A soft pouch cell, 30 x 42 x 10 mm and 22 g, must stay put inside a toy robot that dances and gets turned upside down. It lies on a flat printed floor, taken as datum, in a cradle 31.2 x 43.2 mm inside; a rigid cover sits 11.8 mm above the floor, the cell may swell by 0.8 mm, and its long lower edges are rounded at R2. We need 300 a year of whatever goes between cell and floor, and a technician must be able to pull the cell off it.

The height is already shared out: 11.8 mm less a 10 mm cell and 0.8 mm of swelling leaves 1.0 mm. Adhesive foam tape of that thickness holds the cell and cushions its soft pouch against the hard floor.

The cell's rounded edges leave a flat 26 mm wide. A pad 24 mm wide stays on that flat, and at 36 mm long it stops 3 mm short of each end. The bare margin gives a technician nowhere to start peeling: it lies under the cell, 10 mm down a gap of only 0.6 mm to the cradle, where no finger reaches and a blade could pierce the pouch. A pad alone would thus miss the need to pull the cell off. The tape therefore has a removable adhesive on the cell's side, chosen to part at no more than 0.1 N/mm², and a polyester ribbon 10 mm wide, 75 mm long and 0.05 mm thick is laid across it before the cell goes in. The ribbon lies under the cell's end that has no leads, with its tails up both sides and folded over the top, where they stop just short of each other. Pulled together, they lift that end first. The cell tilts about the pad's far end, 34 mm from the ribbon's middle, and as the ribbon sticks to the tape too, all 36 mm of bond count: they start to part at 0.1 x 24 x 36² / 3 / 34 = 30 N at most, or 15 N a tail, which finger and thumb can pull. The foam takes up the 0.1 mm that the ribbon adds below and above the cell.

The area is 860 mm². The ribbon keeps 7 x 24 mm of it off the cell, and the 690 mm² left are still far more than a 22 g cell needs when the robot is upside down. The outline is laser cut from tape, which needs no tool at this volume. Corners of R2 are less likely to lift than square ones.

CAD program (CadQuery, mm):

```python
"""Cell pad. Foam tape under the cell, with a removable adhesive on top, where a pull ribbon crosses one end"""

import cadquery as cq

TAPE_W, TAPE_L, TAPE_R, TAPE_T = 24.0, 36.0, 2.0, 1.0

pad = (
    cq.Workplane("XY")
    .rect(TAPE_W, TAPE_L)
    .extrude(TAPE_T)
    .edges("|Z")
    .fillet(TAPE_R)
)

result = pad
```
